A lifter uses this bearing housing twice: at the foot of its boom and, upright, in the swivel of its head. Each carries a 40 mm pin in two flanged bushes, one from each end. The bushes are 44 mm outside and reach 24 mm in; their flanges are 53 across and 2 thick.

In both places the housing passes through two 10 mm plates with 60.3 mm holes, whose outer faces are 115 apart, and becomes one with them. Outside these, the fork that holds the pin has its inner faces 120 apart, so only half a millimetre is left beyond each flange. Nothing else may stand proud there.

The boom's pivot is the harder case: about 22 kN across the pin, swinging slowly through 90 degrees. With two per machine, we need 400 a year.

Half a millimetre of side room decides the ends. The boss is 115 long, flush with the plates, and each end has a 3 mm outer chamfer. The weld fills this groove and is dressed flat, so no bead meets the fork. The face that remains is 54 mm across and just supports the 53 mm flange.

It is turned from S355, which welds readily to the plates. The outside is 60 mm, for the given holes. The bore is 44 mm right through, with 0.5 mm lead-ins for pressing the bushes; one plain bore keeps both seats in line. The welds lie right round these seats and draw them in, so the bore is first turned to 43 mm only. It is bored to 44 H7, with its lead-ins, in one setting after welding.

The wall is 8 mm. Bush pressure is low: 22,000/(2 × 40 × 24) = 11 MPa. The bore is masked when the weldment is powder coated, because a coat there would spoil the press fit.

CAD program (FreeCAD, mm):

```python
"""Pivot boss. Its ends are chamfered for a weld that is dressed flush."""

import FreeCAD as App
import Part
from FreeCAD import Vector

PLATE = 10
BIG_PIN = 40
BIG_BUSH = (BIG_PIN, 44, 26, 53, 2)
CHEEK_Y = 47.5
CHEEK_OUT = CHEEK_Y + PLATE
PIVOT_BOSS_D = 60


def rims(shape, radius):
    """The circular edges of a radius."""
    return [e for e in shape.Edges if isinstance(e.Curve, Part.Circle) and abs(e.Curve.Radius - radius) < 1e-6]


outside = PIVOT_BOSS_D
length = 2 * CHEEK_OUT
seat = BIG_BUSH[1]
edge = 3

r, s = outside / 2, seat / 2
part = Part.makeCylinder(r, length).cut(Part.makeCylinder(s, length))
part = part.makeChamfer(edge, rims(part, r))
part = part.makeChamfer(0.5, rims(part, s))

result = part
Part.show(result)
```
